A glass lifter carries its instructions in a tube on the side of its lift bar. Please design the upper holder, which closes the tube against rain and fixes it to the bar.

Take the tube's upper end as datum. The tube is PVC, 50 mm outside with a 2 mm wall, and its axis stands 42.5 mm off the bar's face. An M5 thread waits in that face, 14 mm above the datum, in line with the tube's axis. The thread's flat head, 10 mm across, stands 1 mm proud. On one side the bar ends 16 mm from the thread, with its corner rounded to 6 mm.

Someone will grab the tube sooner or later: allow 50 N sideways at this end. It works outdoors at 0 to 40 °C. We need 400 a year, and the tube must never come out of the holder.

The holder is a cap and a bracket in one, so I mould it. PVC lets it be cemented permanently to the PVC tube.

The socket is 11 mm deep and tapers from 50.4 mm at its mouth to 50.15 mm, which gives draft and a close fit at the end. A closed 3 mm roof keeps rain out, and the side wall is about 2.5 mm.

The foot is 4.5 mm thick at the screw and at most 28 mm wide, so it stays within the bar's edge. Its 5.5 mm hole lies above the roof, where a hex key passes clear of the tube. An 11 mm recess, 1 mm deep, swallows the thread's head, so the foot sits flat.

About 15 mm separates the cap from the bar. Two 4 mm gussets, 19 mm apart, bridge it and carry the sideways pull. The mould parts at the socket's mouth, and a slide forms the foot.

The model, in OpenSCAD:

```openscad
// Canister top. z = 0 is the roof's outer face, 3 mm above the tube's upper end; z runs up the tube's axis, and the bar's face lies at x = -42.5.

$fn = 96;
eps = 0.01;

RIVET_NUT_HEAD = [10, 1];
BAR_W = 75;
BAR_X = BAR_W / 2;
CANISTER = [80, -126];
CANISTER_D = 50;
CANISTER_TOP = 1374;
CANISTER_COLLAR_H = 42;
CANISTER_TOP_H = 14;
CANISTER_FOOT = 4.5;
CANISTER_DRAFT = 0.55;
CANISTER_SCREW_Z = CANISTER_TOP + 11;

back = BAR_X - CANISTER[0];
d = CANISTER_D + 5;
mouth = -CANISTER_TOP_H;

module rod(d, z0, z1) {
    translate([0, 0, z0]) cylinder(d = d, h = z1 - z0);
}

module taper(d0, d1, z0, z1) {
    translate([0, 0, z0]) cylinder(d1 = d0, d2 = d1, h = z1 - z0);
}

// Rounds the outer corners of a profile.
module rounded(r) {
    offset(r = r) offset(delta = -r) children();
}

module canister_rib(parting, outline) {
    h = CANISTER_COLLAR_H;
    tip = 2 - h * tan(1);
    intersection() {
        translate([-CANISTER[0], 0, parting])
            rotate([90, 0, 90])
                linear_extrude(2 * CANISTER[0])
                    polygon([[-tip, -h], [tip, -h], [2, 0], [tip, h], [-tip, h], [-2, 0]]);
        rotate([90, 0, 0])
            linear_extrude(10, center = true)
                polygon(outline);
    }
}

// A pad against the lift bar with its screw hole between two gussets, drafted away from the parting.
module canister_foot(parting, end, screw_z, gusset) {
    lean = tan(CANISTER_DRAFT);
    skirt = 10; // keeps the rounding clear of the parting
    low = 14 + 0.03 * skirt;
    high = 14 - 0.03 * (end - parting);
    front = [for (z = [parting, end])
        [back + CANISTER_FOOT + lean * (screw_z - z), z]];

    difference() {
        union() {
            intersection() {
                translate([back, 0, 0])
                    rotate([90, 0, 90])
                        linear_extrude(2 * CANISTER_FOOT)
                            rounded(7)
                                polygon([[-low, parting - skirt], [low, parting - skirt],
                                         [high, end], [-high, end]]);
                rotate([90, 0, 0])
                    linear_extrude(30, center = true)
                        polygon(concat([[back - 1, parting]], front, [[back - 1, end]]));
            }
            for (y = [-9.5, 9.5])
                translate([0, y, 0])
                    canister_rib(parting, concat([[back + 2, parting]], gusset, [[back + 2, end - 5]]));
        }
        translate([back, 0, screw_z]) rotate([0, 90, 0]) {
            rod(5.5, -eps, CANISTER_FOOT + 1);
            rod(RIVET_NUT_HEAD[0] + 1, -eps, RIVET_NUT_HEAD[1]);
        }
    }
}

// The drafted cap with its upper rim rounded.
module cap() {
    r_low = d / 2 + 0.5; // the draft carried on to twice the cap's height
    rotate_extrude()
        intersection() {
            rounded(3)
                polygon([[-r_low, 2 * mouth], [r_low, 2 * mouth], [d / 2, 0], [-d / 2, 0]]);
            translate([0, mouth]) square([d, CANISTER_TOP_H + 1]);
        }
}

difference() {
    union() {
        cap();
        canister_foot(mouth, 21, CANISTER_SCREW_Z - CANISTER_TOP, [[-20, mouth], [-20, -1]]);
    }
    taper(CANISTER_D + 0.4, CANISTER_D + 0.15, mouth - eps, -3);
}
```
